Needed 300 times a year: the bolt that fixes the tilt of a tailstock head by clamping it to an upright with 16 kN. Its front seat is an iron pad with a curved slot 17.5 mm wide, whose ends must meet the bolt as stops at 10 degrees each way; 10.5 mm behind the seat begins the upright's straight 15 mm slot, and 46.5 mm behind it a 12 mm washer bears, followed by an M12 nut. The operator works only the nut, from behind, and the front end stands in chips and cutting fluid.

The bolt has to slide in two slots of different width and must not spin when its nut is turned. It is turned from 42CrMo4 bar, has two flats milled on it and is blacked.

In the curved slot the neck is round, 17 mm across, so it passes along the arc and meets the rounded ends squarely. From 9.5 mm behind the seat, flats 14.6 mm apart enter the 15 mm slot and hold the bolt against the nut's torque. The front therefore needs no hexagon or socket to fill with chips, and is a smooth dome 24 mm across.

A 28 mm collar under the dome spans the 17.5 mm slot. It bears on about 160 mm² of iron, so 16 kN gives 100 N/mm², which grey iron takes in compression. The highest tension is in the 9.55 mm relief before the M12 thread, at 223 N/mm².

CAD program (CadQuery, mm):

```python
"""Tilt bolt, drawn along z: its seat is at z = 0 and its thread points to +z.

ARC_PAD_Y (the seat), FACE_Y, SPINE_Y, NECK_END and BOLT_END are depths in the tailstock, measured back from its centre line.
"""

import math

import cadquery as cq

PITCH = {5: 0.8, 6: 1, 8: 1.25, 10: 1.5, 12: 1.75}  # ISO metric coarse
EDGE = 0.5
FACE_Y = 29
SPINE_Y = 65
SLOT_W = 15
ARC_PAD_Y = 18.5
PIVOT = 20
WASHER_T = 12
CLAMP_THREAD, NECK, FLATS, NECK_END, BOLT_END = 12, 17, SLOT_W - 0.4, SPINE_Y - 2, SPINE_Y + WASHER_T + 15
DOME, DOME_H, DOME_COLLAR, DOME_COLLAR_H = 24, 25, 28, 2.5


def threaded_end(d, shoulder, tip):
    """Profile of a thread: relief, crest, chamfer."""
    root, relief = d / 2 - 0.7 * PITCH[d], shoulder + 2 * PITCH[d]
    return [(root, shoulder), (root, relief), (d / 2, relief), (d / 2, tip - 0.7 * PITCH[d]), (root, tip)]


def bolt_end(seat, neck):
    # Neck and thread of a clamp bolt, from z = 0 where its head bears; seat is that place's depth in the tailstock
    return [(neck / 2, 0), (neck / 2, NECK_END - seat - EDGE), (neck / 2 - EDGE, NECK_END - seat), *threaded_end(CLAMP_THREAD, NECK_END - seat, BOLT_END - seat)]


def flats(start):
    # What two flats take off a neck, so that the upright's slot keeps it from turning
    return cq.Workplane("XY").workplane(offset=start).rarray(FLATS + 5, 1, 2, 1).rect(5, PIVOT).extrude(40)


TILT_FLATS = FACE_Y - 1 - ARC_PAD_Y
TILT_PROFILE = [(DOME_COLLAR / 2 - EDGE, -DOME_COLLAR_H), (DOME_COLLAR / 2, EDGE - DOME_COLLAR_H), (DOME_COLLAR / 2, 0), *bolt_end(ARC_PAD_Y, NECK)]

DOME_Z = DOME / 2 - DOME_H
DOME_MID = DOME / 2 * math.sqrt(0.5)

bolt = (
    cq.Workplane("XZ")
    .moveTo(0, -DOME_H)
    .threePointArc((DOME_MID, DOME_Z - DOME_MID), (DOME / 2, DOME_Z))
    .polyline([(DOME / 2, -DOME_COLLAR_H), *TILT_PROFILE, (0, BOLT_END - ARC_PAD_Y)], includeCurrent=True)
    .close()
    .revolve(360, (0, 0), (0, 1))
    .cut(flats(TILT_FLATS))
)

result = bolt
```
